Below a welding table with open clamp holes, a removable tray catches spatter and dropped small parts. An operator pulls it out endwise by hand to empty it.
- It rests on two level ledges that run lengthwise; their facing edges are 656 mm apart.
- Room above the ledges: 18 mm up to the table's underside.
- Room across: 706 mm between the leg plates, centred on the ledges.
- Room below: the control cabinet's top lies 2 mm under the ledges' level, along the tray's left 360 mm. The right end, where the tray is pulled out, is free below.
- Length: the table is 1,500 mm long, and the tray must not stand out at its ends.
- It carries a few kilograms of spatter, dry and sometimes still hot, and must stay light enough for one person.
- Nothing may need undoing to take it out.
- 120 a year.

The tray gets no coat of paint to burn or scrape off: it is 1.2 mm galvanised DX51D, laser-cut, deburred all round for the hands that pull it, and folded, and goes in as soon as its pull is riveted on.

At 1,480 x 698 mm it stays 10 mm inside each end of the table and 4 mm clear of the leg plates on both sides. It laps each ledge by 21 mm, so even pushed fully to one side it can't drop through.

All four edges are folded up to 14 mm. That holds the spatter in, stiffens the thin sheet's rim, and leaves 4 mm under the table when the tray slides. The floor between the ledges still sags: a strip across the 656 mm gap gives 7 mm under its own weight, 5 x 93 N/m² x (0.656 m)⁴ / (32 x 210 GPa x (1.21 mm)³). Near the stiff ends it is less, but still more than the 2 mm over the cabinet, so there the floor settles on the cabinet's top, which bears it. The corners are left open and unwelded, since it only has to hold dry material. The sheet weighs about 10 kg: 1.09 m² x 1.21 mm x 7.85 kg per m² and mm. The pull adds less than 0.1 kg.

The tray's own end gives the hand nothing to pull on: it lies 10 mm inside the table's, and the 4 mm over the fold lets no finger in. So a pull sits under the middle of the right end, where the room below is free: an angle of the same sheet, 120 mm wide, that hangs 30 mm down. Its free edge is hemmed outward, so that the fingers behind it meet smooth sheet, and the hem ends flush with the tray's end. Two 4 mm blind rivets through the floor hold it. They are set from below, which leaves their rough ends in the tray, away from the fingers. The folds' eight upper corners would be square and sharp, and are rounded to 3 mm.

CAD program (FreeCAD, mm):

```python
"""Spatter tray. ."""

import math
import FreeCAD as App
import Part
from FreeCAD import Vector

SKIN = 1.21
TRAY = (1480, 698, 14)
CORNER_R = 3  # of the folds' upper corners
PULL, HEM = (120, 25, 30), 7  # width, depth of the riveted leg, drop; lip of the hem
RIVET_HOLE, RIVET_PITCH = 4.1, 96  # for 4 mm blind rivets, set from below
HERE = App.Placement()


def outline(points):
    return Part.Face(Part.makePolygon([Vector(*p) for p in points + points[:1]]))


def prism(face, height, at=HERE):
    return face.extrude(Vector(0, 0, height)).transformed(at.toMatrix())


EX, EZ = Vector(1, 0, 0), Vector(0, 0, 1)


def flange(at, a, b, t, length, angle=90, trim=(0, 0)):
    """Folds a flange up from the edge a to b of a sheet that lies to the right of it; the inner radius is t. Gives the flange and its own frame."""
    edge = Vector(*b) - Vector(*a)
    width = edge.Length
    root = at * App.Placement(Vector(*a), App.Rotation(EZ, math.degrees(math.atan2(edge.y, edge.x))))
    hinge = App.Placement(Vector(0, 0, 2 * t if angle > 0 else -t), App.Rotation())
    section = outline([(0, 0, 0), (0, 0, t), (width, 0, t), (width, 0, 0)])
    bend = section.revolve(hinge.Base, EX * math.copysign(1, angle), abs(angle)).transformed(root.toMatrix())
    leg = root * hinge * App.Placement(Vector(), App.Rotation(EX, angle)) * hinge.inverse()
    sheet = prism(outline([(0, 0), (width, 0), (width - trim[1], length), (trim[0], length)]), t, leg)
    return bend.fuse(sheet), leg


def pan(width, depth, t, heights):
    """A sheet on z = 0 with flanges of these outer heights at -x, +y, +x and -y; 0 for none."""
    x0, y1, x1, y0 = (s * (size / 2 - 2 * t * bool(h)) for s, size, h in zip((-1, 1, 1, -1), (width, depth) * 2, heights))
    points = [(x0, y0), (x0, y1), (x1, y1), (x1, y0)]
    flanges = [flange(HERE, a, b, t, h - 2 * t)[0] for a, b, h in zip(points, points[1:] + points, heights) if h]
    return prism(outline(points), t).multiFuse(flanges).removeSplitter()


def pull(tray):
    """An angle of the same sheet, riveted under the right end. Its hem turns outward, and ends flush with the tray's end. Tray and pull are drawn as one"""
    (width, depth, drop), t = PULL, SKIN
    x, y, long = TRAY[0] / 2 - 5 * t, width / 2, drop - 4 * t
    under = App.Placement(Vector(0, 0, -t), App.Rotation())
    plate = prism(outline([(x - depth, -y), (x - depth, y), (x, y), (x, -y)]), t, under)
    leg, leaf = flange(under, (x, y), (x, -y), t, long, -90)
    hem, _ = flange(leaf, (0, long), (width, long), t, HEM, 180, (CORNER_R, CORNER_R))
    angle = plate.multiFuse([leg, hem]).removeSplitter()
    both = tray.fuse(angle).removeSplitter()
    for s in (-1, 1):
        both = both.cut(Part.makeCylinder(RIVET_HOLE / 2, 6 * t, Vector(x - depth / 2, s * RIVET_PITCH / 2, -3 * t)))
    return both


tray = pan(*TRAY[:2], SKIN, [TRAY[2]] * 4)
# the short edges at the folds' upper corners
corners = [e for e in tray.Edges if e.CenterOfMass.z > TRAY[2] - 0.01 and e.Length < 2 * SKIN]
tray = tray.makeFillet(CORNER_R, corners)

result = pull(tray)
Part.show(result)
```
